Design the metal screen of an RJ45 plug. It joins the cable's braid to the jack's earth springs and carries the cord's pull into the plastic body. Datum: the body's rear end on the cable's axis, z toward the nose.
- Outside 11.68 mm wide and 8 high, where the earth springs rub.
- Body 11.28 x 7.6 mm at the rear. Stops at z = 20.6 on the sides and 19.0 on the latch face.
- Ahead of z = 8.7 the contact face is 6.6 high and stays uncovered, apart from the notches.
- Notches 1.8 mm long at z = 10.2, in both edges of the contact face.
- Window in the contact face, 8.7 wide, z = 3 to 7.1. Its rear edge is rounded to 0.3 mm, so that the wall below stands at z = 3.3.
- Cable 6.2 mm across with its braid folded back, from z = -8. It is inserted after the screen is on the body.
- Pull 50 N; indoors, -20 to +60 °C.
- 1,000,000 a year.

One strip of 0.2 mm brass does the whole job. It is cut and bent in a progressive die and nickel-plated. The 0.2 mm follows from the room between the body and the outside width.

A channel covers the latch face and sides. A 3 mm band closes the rear of the contact face, and a dovetail, 1.0 widening to 1.4 mm, locks its seam. Two tabs fold into the notches. Two hooks, each 2.4 mm wide, fold into the window and take most of the pull. Their shear is small: 50 / (2 × 2.4 × 0.2) = 52 MPa. But the pull also unfolds them, with a lever of 0.4 mm from mid-sheet to the centre of the bend: 25 × 0.4 / (2.4 × 0.2² / 6) = 625 MPa. Even hard brass yields at about 435 MPa, so the hooks take a small set. Fully yielded they hold 2 × 435 × (2.4 × 0.2² / 4) / 0.4 = 52 N, and the tabs, whose edges press on the ends of the polycarbonate notches, add about 2 × 0.6 × 0.2 × 60 = 14 N. That makes 66 N against 50. The strip must therefore be of hard temper; in annealed brass the hooks would open.

The floor runs on into a tail that stays open until the cable is in. Its wings then close as a hexagon, 5.5 mm across flats and 4 long, which squeezes cable and braid by about 14% of their section. The neck is 2.2 mm wide, to match one flat of the hexagon, and flares to 7 mm at the body. At its narrowest it bears 50 / (2.2 × 0.2) = 114 MPa.

CAD program (CadQuery, mm):

```python
"""Shell."""

from math import cos, hypot, pi, radians, tan
import cadquery as cq

PLUG_W = 11.68
NOSE_H = 6.6
PLUG_L, PLUG_H = 21.2, 8
FLOOR, ROOF = -PLUG_H / 2, PLUG_H / 2
NOSE_TOP = FLOOR + NOSE_H
SHEET, BEND_R, BAND_L, SEAM = 0.2, 0.3, 3, 0.04
BEND_OUT = BEND_R + SHEET
TAB_Z, TAB_L, TAB_REACH = 10.2, 1.8, 1.1
SEAM_X, DOVETAIL_L, DOVETAIL_W = -4.9, 0.7, (1, 1.4)  # the dovetail that shuts the band
HOOK_X, HOOK_W, HOOK_DOWN = 3.1, 2.4, 0.6  # two hooks of the band are folded into the window, and pass a pull on to the housing
FERRULE_AF, FERRULE_R, FERRULE_Z = 5.5, 0.8, (-6.5, -2.5)  # the shell's tail is crimped round braid and jacket as a hexagon
TAIL_W, JOGGLE = (2.2, 7), 30  # the neck flares toward the shell
JOGGLE_H = ROOF - SHEET - FERRULE_AF / 2
PARTING = -2
LIP_Z, CHIN_Z = PLUG_L - 0.6, PLUG_L - 2.2  # the shell ends at the lip on the sides, and at the chin on the latch face
STEP_Z = 7.7
RAMP_L = 1


def slope(angle):
    return tan(radians(angle))


def bent_sheet(plane, origin, width, height, length, both=False):
    """A rectangular tube of sheet with bent corners, given by its outside."""
    def block(radius):
        return (
            cq.Workplane(plane, origin=origin)
            .rect(width - 2 * BEND_OUT, height - 2 * BEND_OUT)
            .offset2D(radius)
            .extrude(length, both=both)
        )

    return block(BEND_OUT).cut(block(BEND_R))


def hexagon(grow):
    """The inside of the crimped ferrule, made larger by grow."""
    return (
        cq.Workplane("XY", origin=(0, 0, FERRULE_Z[0]))
        .polygon(6, (FERRULE_AF - 2 * FERRULE_R) / cos(pi / 6))
        .offset2D(FERRULE_R + grow)
        .extrude(FERRULE_Z[1] - FERRULE_Z[0])
    )


def band_seam(gap):
    """The edge of one of the band's two ends, as x and z, at a distance of gap from the line on which they meet."""
    flare = (DOVETAIL_W[1] - DOVETAIL_W[0]) / 2 / DOVETAIL_L
    grow = gap * (flare + hypot(1, flare))
    x = SEAM_X + gap
    side = [(x, BAND_L), (x, DOVETAIL_W[0] / 2 + grow), (x + DOVETAIL_L, DOVETAIL_W[1] / 2 + grow)]
    return [(x, BAND_L / 2 + z) for x, z in side] + [(x, BAND_L / 2 - z) for x, z in side[::-1]]


def make_tail():
    """The neck that the crimp lifts to the cable."""
    front, run = FERRULE_Z[1], JOGGLE_H / slope(JOGGLE)
    miter = SHEET / 2 * slope(JOGGLE / 2)
    z1, z2 = (front + run) / 2, (front - run) / 2
    low = FLOOR + JOGGLE_H
    outer1, inner1 = (FLOOR, z1 - miter), (FLOOR + SHEET, z1 + miter)
    inner2, outer2 = (low, z2 - miter), (low + SHEET, z2 + miter)

    def bends(a, b):
        nearest = cq.selectors.NearestToPointSelector
        return nearest((0, *a)) + nearest((0, *b))

    neck = (
        cq.Workplane("XZ")
        .polyline([(TAIL_W[0] / 2, front), (TAIL_W[1] / 2, 0), (-TAIL_W[1] / 2, 0), (-TAIL_W[0] / 2, front)])
        .close()
        .extrude(PLUG_H)
    )
    return (
        cq.Workplane("YZ")
        .polyline([(FLOOR, 0), outer1, inner2, (low, front), (low + SHEET, front), outer2, inner1, (FLOOR + SHEET, 0)])
        .close()
        .extrude(PLUG_W, both=True)
        .edges(bends(inner1, inner2))
        .fillet(FERRULE_R - SHEET / 2)
        .edges(bends(outer1, outer2))
        .fillet(FERRULE_R + SHEET / 2)
        .intersect(neck)
    )


def make_shell():
    """The shield, with its tabs and hooks folded and its tail crimped."""
    # Channel round the latch face and both sides, and the band across the contact face
    outline = (
        cq.Workplane("YZ")
        .polyline([(FLOOR, 0), (ROOF, 0), (ROOF, BAND_L), (ROOF - BEND_OUT, BAND_L), (ROOF - BEND_OUT, STEP_Z), (NOSE_TOP - BEND_OUT, STEP_Z + RAMP_L),
                   (NOSE_TOP - BEND_OUT, LIP_Z), (PARTING, LIP_Z), (PARTING, CHIN_Z), (FLOOR, CHIN_Z)])
        .close()
        .extrude(PLUG_W, both=True)
    )
    seam = (
        cq.Workplane("XZ", origin=(0, ROOF, 0))
        .polyline(band_seam(SEAM / 2) + band_seam(-SEAM / 2)[::-1])
        .close()
        .extrude(SHEET)
    )
    shell = bent_sheet("XY", (0, 0, 0), PLUG_W, PLUG_H, LIP_Z).intersect(outline).cut(seam)

    # Tabs
    tabs = bent_sheet("XY", (0, FLOOR + NOSE_H / 2, TAB_Z), PLUG_W, NOSE_H, TAB_L / 2, both=True).intersect(
        cq.Workplane("XY", origin=(0, NOSE_TOP - BEND_OUT / 2, TAB_Z))
        .rarray(PLUG_W - SHEET, 1, 2, 1)
        .rect(2 * TAB_REACH - SHEET, BEND_OUT)
        .extrude(TAB_L / 2, both=True)
    )

    # Hooks
    hooks = bent_sheet("YZ", (0, 0, 0), PLUG_H, 2 * (BAND_L + BEND_OUT), PLUG_W / 2, both=True).intersect(
        cq.Workplane("XY", origin=(0, ROOF - (BEND_OUT + HOOK_DOWN) / 2, BAND_L))
        .rarray(2 * HOOK_X, 1, 2, 1)
        .rect(HOOK_W, BEND_OUT + HOOK_DOWN)
        .extrude(BEND_OUT)
    )

    # Tail: the crimp lifts it to the cable and closes its wings
    back, front = FERRULE_Z
    wing_gap = cq.Workplane("XY", origin=(0, PLUG_H / 2, back)).rect(SEAM, PLUG_H).extrude(front - back)
    ferrule = hexagon(SHEET).cut(hexagon(0)).cut(wing_gap)

    return shell.union(tabs).union(hooks).union(make_tail()).union(ferrule)


result = make_shell()
```
